Design the hand lever that locks a drone's folding arm in its flying position. Measure from the lever's pivot, x toward the arm's tip.

- Pivot: a 6 mm pin through a fixed lug 16.8 mm wide, with a thin spring washer on each side. The lug rises to 6.5 mm above the pivot, from a flat top 7 mm under it. The flat is 18 mm wide and rounds off on both sides with a radius of 20 mm.
- Catch on the arm: 14 mm wide. Its locking face is at x 57, its top 4 mm above the pivot.
- A second 6 mm pin, at x 60 and level with the pivot, drops behind that face.
- The catch has a small dimple in each flank, at x 50 and 1 mm under the pivot's level, for a detent.
- Under the lever runs the arm: a round sleeve as far as x 66, its crown 8 mm under the pivot's level, then a 50 mm tube, its crown 12 mm under it.
- Pull along the lever: 1.2 kN in a hard landing.
- It opens by one gloved finger, without tools, and can't shake open.
- It may not swing up beyond 30 degrees.

Outdoor use; 1,600 are needed a year.

The lever is a short tie between two pins, with a finger grip beyond them. I make it 28 mm wide with an 18 mm channel. Its two 5 mm cheeks straddle lug and catch, with 0.6 mm on each side of the lug for the spring washers. At the second pin the cheeks leave about 100 mm², so 1.2 kN makes 12 MPa. 6061 is ample, and it is milled from a block in three set-ups. Both 6 mm holes are reamed in one of them, because their distance sets the play of the arm.

Shut, the channel's roof lies on top of the catch, which sets the depth of the second pin. Over the pivot the roof is cut away, so that the lug can stand through. The heel is cut at an angle and meets the flat under the pivot at 20 degrees, which stops the lever there. Only the cheeks' inner edges touch, at the borders of the flat; worn in over their full width, 0.6 mm deep, they would still stop it at 24 degrees.

Against shaking, each cheek has an M5 thread at x 50 for a ball plunger that snaps into the dimple. The nose runs on to x 88 for the finger. It stands only 5.5 mm over the tube's crown, so a gloved finger lifts it by a lower side edge, where the tube has fallen away to 10 mm.

The model, in build123d:

```python
"""Latch lever. x counts from the pivot, z from the arm tube's axis, 37 mm under the pivot.
Shut, its roof lies on the catch; open, its heel lies on the flat that the lug rises from."""

from collections import namedtuple
from math import cos, radians, sin
from build123d import *

X, Y, Z = Vector(1, 0, 0), Vector(0, 1, 0), Vector(0, 0, 1)
SIDES = (1, -1)
UP = (Align.CENTER, Align.CENTER, Align.MIN)
PITCH = {3: 0.5, 4: 0.7, 5: 0.8, 6: 1.0, 8: 1.25, 16: 1.5, 24: 1.5, 33: 2}
Bore = namedtuple("Bore", "at way d depth kind", defaults=["drill"])
LATCH_LIFT = 20
BOX_H = 60
LEAD_IN = 0.3
LATCH_Z = 37
LATCH_REACH = 60
LATCH_D = 6
SIDE_R = 6.5
CATCH_TOP = 41
DETENT_X = 50
DETENT_Z = 36
LEVER_W, LEVER_GAP, LEVER_FORK, LEVER_CHANNEL, LEVER_LOW, LEVER_HEEL = 28, 18, 16, 70, 30.5, 34
LEVER_BACK = [(-8, 43.5, 3), (28, 52, 70), (69, 45, 2), (73, 42, SIDE_R), (88, 44, 2), (88, LEVER_LOW, 2)]
LEVER_HOLES = ([Bore((x, LEVER_W / 2, LATCH_Z), -Y, LATCH_D, LEVER_W, "ream") for x in (0, LATCH_REACH)]
               + [Bore((x, s * LEVER_W / 2, LATCH_Z), -Y * s, LATCH_D, LEAD_IN, "lead-in") for x in (0, LATCH_REACH) for s in SIDES]
               + [Bore((DETENT_X, s * LEVER_W / 2, DETENT_Z), -Y * s, 5, (LEVER_W - LEVER_GAP) / 2, "tap through") for s in SIDES])


def outline(points):
    """A closed sketch through (x, y) or (x, y, corner radius)."""
    if sum(a[0] * b[1] - a[1] * b[0] for a, b in zip(points, points[1:] + points[:1])) < 0:
        points = points[::-1]
    with BuildSketch() as sketch:
        Polygon(*[p[:2] for p in points], align=None)
        for x, y, radius in (p for p in points if len(p) == 3):
            fillet(sketch.vertices().sort_by_distance((x, y, 0))[0], radius)
    return sketch.sketch


def prism(shape, axis, start, end, mode=Mode.ADD):
    """Extrudes a sketch or an outline: (y, z) along "x", (x, z) along "y", (x, y) along "z"."""
    plane, way = {"x": (Plane.YZ.offset(start), X), "y": (Plane.XZ.offset(-start), Y), "z": (Plane.XY.offset(start), Z)}[axis]
    return extrude(plane * (outline(shape) if isinstance(shape, list) else shape), end - start, dir=way, mode=mode)


def rod(start, way, d, length, mode=Mode.ADD):
    with Locations(Plane(start, z_dir=way)):
        Cylinder(d / 2, length, align=UP, mode=mode)


def span(width, middle=0):
    return middle - width / 2, middle + width / 2


def oblong(xs, ys, radius=0):
    return [(x, y, radius) if radius else (x, y) for x, y in ((xs[0], ys[0]), (xs[1], ys[0]), (xs[1], ys[1]), (xs[0], ys[1]))]


def tap_drill(d):
    return round(d - PITCH[d] + 0.01, 1)


def ream_drill(d):
    return round(d - 0.2, 1)


def cut_holes(holes):
    for hole in holes:
        if hole.kind == "lead-in":
            with Locations(Plane(hole.at, z_dir=hole.way)):
                Cone(hole.d / 2 + hole.depth, hole.d / 2 - hole.depth, 2 * hole.depth, align=UP, mode=Mode.SUBTRACT)
        else:
            rod(hole.at, hole.way, hole.d, hole.depth, Mode.SUBTRACT)
        if hole.kind == "tap":
            rod(hole.at, hole.way, tap_drill(hole.d), hole.depth + 3 * PITCH[hole.d], Mode.SUBTRACT)
        if hole.kind == "blind ream":
            rod(hole.at, hole.way, ream_drill(hole.d), hole.depth + 1, Mode.SUBTRACT)


def heel(z):
    lift = radians(LATCH_LIFT)
    return (BOX_H / 2 - LATCH_Z + (LATCH_Z - z) * cos(lift)) / sin(lift), z

with BuildPart() as lever:
    prism([(*heel(LEVER_LOW), 4), heel(LEVER_HEEL)] + LEVER_BACK, "y", *span(LEVER_W))
    prism(oblong((-LEVER_W, LEVER_CHANNEL), span(LEVER_GAP), SIDE_R), "z", LEVER_LOW, CATCH_TOP, Mode.SUBTRACT)
    prism(oblong((-LEVER_W, LEVER_FORK), span(LEVER_GAP), SIDE_R), "z", CATCH_TOP, 2 * CATCH_TOP, Mode.SUBTRACT)
    cut_holes(LEVER_HOLES)

result = lever.part
```
